This piece passes the thrust of a toggle clamp from the cylinder's cross shaft to the arm. 1,500 a year.

- Cross shaft: 19.97 mm, floating. The rod's tongue, 3 mm thick and rounded to 14 mm radius, sits on the same axis in the middle plane.
- Rollers on the shaft begin 5.1 mm each side of that plane.
- Arm end: a slot 10.2 mm wide, with a pin that turns in a hardened bush 20.03 mm outside and 10 mm long. The bush has to be carried here.
- Shut, the two axes stand nominally 32 mm apart. The toggle has five seats with 0.03 mm play each, on the diameter, and the shut arm must not rock: its heel has to press on a fixed stop.
- Load: compression, 8.4 kN each cycle and 40.6 kN at worst.
- Swing about the shaft: about 90 degrees.

The centre distance matters most. Shut, each pin lies against the loaded side of its seat, which takes up half the seat's play: 5 x 0.015 = 0.075 mm in all. I add twice that to the nominal: 32 + 2 x 0.075 = 32.15 mm. The first half closes the seats and the second presses the arm's heel on its stop, so the shut toggle has no slack left.

The link is 10 mm thick, which leaves 0.1 mm on each side in the arm's slot and to the rollers. The shaft end is forked by a 3.4 mm slit, 15 mm deep from the shaft's axis, which clears the tongue's 14 mm radius by 1 mm. At the slit's bottom the two prongs offer 26 x 6.6 mm: 40,600 / 172 = 237 MPa in compression.

Both ends have a 13 mm radius, and both holes are 20 mm, one for the shaft and one for the bush. The blank is laser cut from 42CrMo4. It is then faced, drilled and reamed in one set-up to hold the centres, slit, hardened and ground.

CAD program (build123d, mm):

```python
"""Link. From the cross shaft's axis; that end is forked for the coupling's tongue."""

from build123d import *

BUSH_EDGE = 0.3
LINK_L = 32.15  # 0.15 more than pivot to axis: it takes up the play of its five seats and presses the heel on the stop
LINK_R, LINK_T, TONGUE_T, SIDE_PLAY = 13, 10, 3, 0.1
LINK_BUSH_D = 20
SHAFT_D = 20
COUPLING_D = 28
FORK_DEPTH, FORK_W = COUPLING_D / 2 + 1, TONGUE_T + 4 * SIDE_PLAY


def link_plan():
    with BuildSketch(mode=Mode.PRIVATE) as plan:
        with Locations((LINK_L / 2, 0)):
            SlotCenterToCenter(LINK_L, 2 * LINK_R)
    return plan.sketch


LINK_HOLES = [((0, 0), SHAFT_D), ((LINK_L, 0), LINK_BUSH_D)]

with BuildPart() as link:
    extrude(link_plan(), LINK_T / 2, both=True)
    for side in (Rot(0, 0, 0), Rot(180, 0, 0)):
        for at, d in LINK_HOLES:
            with Locations(side * Pos(*at, LINK_T / 2)):
                CounterSinkHole(d / 2, d / 2 + BUSH_EDGE, counter_sink_angle=90)
    Box(2 * FORK_DEPTH, 4 * LINK_R, FORK_W, mode=Mode.SUBTRACT)

result = link.part
```
